A tractor's welded front bumper needs a tie halfway up, 100 mm above the floor, between a lower and an upper plate of one outline: straight nose, 120 mm corner radii, 616 mm at the widest, 592 mm at the rear ends 212 mm behind the nose. Measured back from the nose, a laser scanner of 60 × 62 mm stands through it from 4 to 64 mm on the centreline; 12 mm posts pass at 61 mm, 48 mm to each side, and at 69 mm, 276 mm to each side. The vehicle's plastic cover, which moves a little, begins at 77 mm and is 569 mm wide, with front corners cut by 70 mm at 45° and rounded to a radius of 45 mm; 3 mm thick side straps stand 3 mm off it from 177 to 212 mm. A collision pushes with up to 1050 N. The need is 150 a year.

This plate joins the posts and straps into one stiff frame, so it must be welded to all of them. I cut it by laser from 3 mm S235, break its edges by 0.3 mm, as hands meet them, and paint it black with the rest of the bumper. The model leaves the broken edges out.

Outside it follows the given outline. Inside it follows the cover with a gap of 3 mm, and at the rear ends it is notched for the straps, which then lie against its edge for the weld.

The scanner gets a slot 65 mm wide, with 1.5 mm of room at its sides and behind it. I leave the slot open at the nose, since a bridge in front would be only 2.5 mm wide. Behind the scanner 8 mm of plate remain to tie the two halves, but they can't take a collision's bending. 1050 N on the middle of the nose, between straps 580 mm apart, make 1050 × 580 / 4 = 152 N m, and the strip yields at about 8 N m. The lower plate carries it: also 3 mm thick, but whole and 73 mm deep there, it bears about 60 MPa.

The post holes are 12.4 mm, so the plate drops over all four posts before welding.

The model, in CadQuery:

```python
"""Bumper middle. The nose is at x = -78 and +x runs back from it; z = 0 is the plate's underside, 97 mm above the floor."""

import math
import cadquery as cq


def tan(a):
    return math.tan(math.radians(a))


def grid(xs, ys):
    return [(x, y) for x in xs for y in ys]


def both(v):
    return -v, v


def mirrored(half):
    """A whole outline from its +y half."""
    return [(x, -y) for x, y in half] + half[::-1]


DRAFT = 1.5
SKIRT, FRONT, REAR, HALF_W = 32, -3, 914, 286  # at the skirt's lower edge
FRONT_CUT = 70
FRONT_R = 45
REAR_CUT = 60
BUMPER_GAP = 3
BUMPER_T, BUMPER_Z = 3, (60, 100, 156)  # upper faces of the three plates
BUMPER_X, BUMPER_R, BUMPER_TURN, BUMPER_CORNER, BUMPER_END, BUMPER_KNEE = -78, 120, 62, (-8, 308), (134, 296), 6
STRAP_W = 35
POST_AT = grid([-9], both(276))
POST_D = 12
POST_HOLE = POST_D + 0.4
INNER_POST_AT = grid([-17], both(48))  # beside the scanner; the top plate lies on them
SCANNER_X = -44
SCANNER = (60, 62, 50)


def lean(z):
    """How far the walls have drawn in at this height."""
    return (z - SKIRT) * tan(DRAFT)


def plan(inset):
    """The body's corners from above, so far inside the skirt."""
    shift, y = inset * tan(22.5), HALF_W - inset
    return mirrored([
        (FRONT + inset, HALF_W - FRONT_CUT - shift),
        (FRONT + FRONT_CUT + shift, y),
        (REAR - REAR_CUT - shift, y),
        (REAR - inset, HALF_W - REAR_CUT - shift),
    ])


BUMPER_NOSE = BUMPER_CORNER[1] - (BUMPER_CORNER[0] - BUMPER_X) / tan(BUMPER_TURN)


def bumper_outline():
    """The bumper from above, filled in."""
    return (
        cq.Workplane("XY")
        .polyline(mirrored([(BUMPER_X, BUMPER_NOSE), BUMPER_CORNER, BUMPER_END]))
        .close()
        .extrude(BUMPER_T)
        .edges("|Z")
        .filter(lambda e: abs(e.Center().x - BUMPER_CORNER[0]) < 0.1)
        .fillet(BUMPER_KNEE)
        .edges("|Z")
        .filter(lambda e: abs(e.Center().x - BUMPER_X) < 0.1)
        .fillet(BUMPER_R)
    )


def bumper_plate(top):
    """A plate that follows the shell at its height, with a notch for each strap."""
    inset = lean(top - BUMPER_T) - BUMPER_GAP
    body = (
        cq.Workplane("XY")
        .polyline(plan(inset))
        .close()
        .extrude(BUMPER_T)
        .edges("|Z")
        .fillet(FRONT_R + BUMPER_GAP)
    )
    notches = cq.Workplane("XY", origin=(BUMPER_END[0] - STRAP_W, 0, 0)).box(
        2 * STRAP_W, 2 * (HALF_W - inset + BUMPER_T), BUMPER_T, centered=(False, True, False)
    )
    return bumper_outline().cut(body.union(notches))


# the scanner stands in it
scanner_opening = (
    cq.Workplane("XY", origin=(SCANNER_X - 10, 0, 0))
    .rect(SCANNER[0] + 23, SCANNER[1] + 3)
    .extrude(BUMPER_T)
    .edges("|Z")
    .fillet(4)
)

post_holes = (
    cq.Workplane("XY")
    .pushPoints(POST_AT + INNER_POST_AT)
    .circle(POST_HOLE / 2)
    .extrude(BUMPER_T)
)

result = bumper_plate(BUMPER_Z[1]).cut(post_holes).cut(scanner_opening)
```
